The head of a robot stands on two upright steel posts, hidden by a plastic collar. This part joins the head to the posts.

Datum: neck axis at the part's top face, z up, y rearward, in mm.

- Head: four M4 screws driven from below at (±50, ±12), and a cable passage of at least 24 on the axis.
- Posts: 126 wide, outer faces at y = ±22.2, tops at z = -23.5, M4 threads at x = ±56, z = -47.5.
- Collar: inside at least 144 x 50, lower edge at z = -35.5. It comes off with the head, so the post screws must be reachable below it.
- A camera, 90 wide, sits on the front post from z = -62 to -37.
- A push of 200 N on the head, fore or aft, at z = 90.
- 1,000 a year.

A strip of 2 mm S235, laser-cut and folded into an inverted U, slips over both posts. The inner faces stand 45 mm apart, which leaves 0.3 mm of play at each post. Outside it is 49 mm, so the collar passes over it.

The legs reach to z = -56.5. Their screws lie 12 mm below the collar's edge, so the head comes off with collar and yoke attached.

The camera would strike the front leg, so both legs are notched 96 mm wide up to z = -35.5. That leaves two feet, each 15 mm wide, on a leg. The push puts 100 N on each leg. At the notch's top, 12 mm above the screws, that is 1,200 N mm on 20 mm³, or 60 MPa. The tipping moment, 200 x 137.5 N mm over the 47 mm between the legs' middles, adds a pull of 585 N, or 10 MPa. At the upper bend it is 100 x 47 / 84 = 56 MPa. Both are well under the steel's 235 MPa.

The cable hole is 28 mm, so its steel edge stands back from the 24 mm passage.

The part in CadQuery (millimetres):

```python
"""Neck yoke. Carries the head on the neck posts, inside the collar. Here z counts from the floor: the top face, the brief's datum, lies at z = 1343.5."""

import cadquery as cq

HEAD_WALL = 2.5
HEAD_FLOOR = 1346
HEAD_HOLES = (50, 12)
NECK_BORE = 24
COLLAR_Z, YOKE_HALF, YOKE_Z, YOKE_NOTCH, YOKE_HOLES = 1308, 24.5, 1287, 96, (56, 1296)
LIGHT = 2
POST_W = 126
CLEAR = {3: 3.4, 4: 4.5, 5: 5.5, 6: 6.6, 8: 9}  # ISO 273 clearance holes
SIDES = (1, -1)

YOKE_TOP = HEAD_FLOOR - HEAD_WALL


def block(half, top, r):
    """A block as long as the yoke, with its two long top edges rounded."""
    return (
        cq.Workplane("XY", origin=(0, 0, YOKE_Z))
        .box(POST_W, 2 * half, top - YOKE_Z, centered=(True, True, False))
        .edges("|X and >Z")
        .fillet(r)
    )


# room for the upper camera
notch = (
    cq.Workplane("XZ", origin=(0, 0, YOKE_Z))
    .rect(YOKE_NOTCH, 2 * (COLLAR_Z - YOKE_Z))
    .extrude(YOKE_HALF, both=True)
    .edges("|Y")
    .fillet(4)
)

top_face = cq.Workplane("XY", origin=(0, 0, YOKE_TOP))
front_face = cq.Workplane("XZ", origin=(0, -YOKE_HALF, 0))

yoke = (
    block(YOKE_HALF, YOKE_TOP, 2 * LIGHT)
    .cut(block(YOKE_HALF - LIGHT, YOKE_TOP - LIGHT, LIGHT))
    .cut(notch)
    .copyWorkplane(top_face)
    .rarray(2 * HEAD_HOLES[0], 2 * HEAD_HOLES[1], 2, 2)
    .hole(CLEAR[4], 2 * LIGHT)
    .copyWorkplane(front_face)
    .pushPoints([(side * YOKE_HOLES[0], YOKE_HOLES[1]) for side in SIDES])
    .hole(CLEAR[4])
    .copyWorkplane(top_face)
    .pushPoints([(0, 0)])
    .hole(NECK_BORE + 4, 2 * LIGHT)
)

result = yoke
```
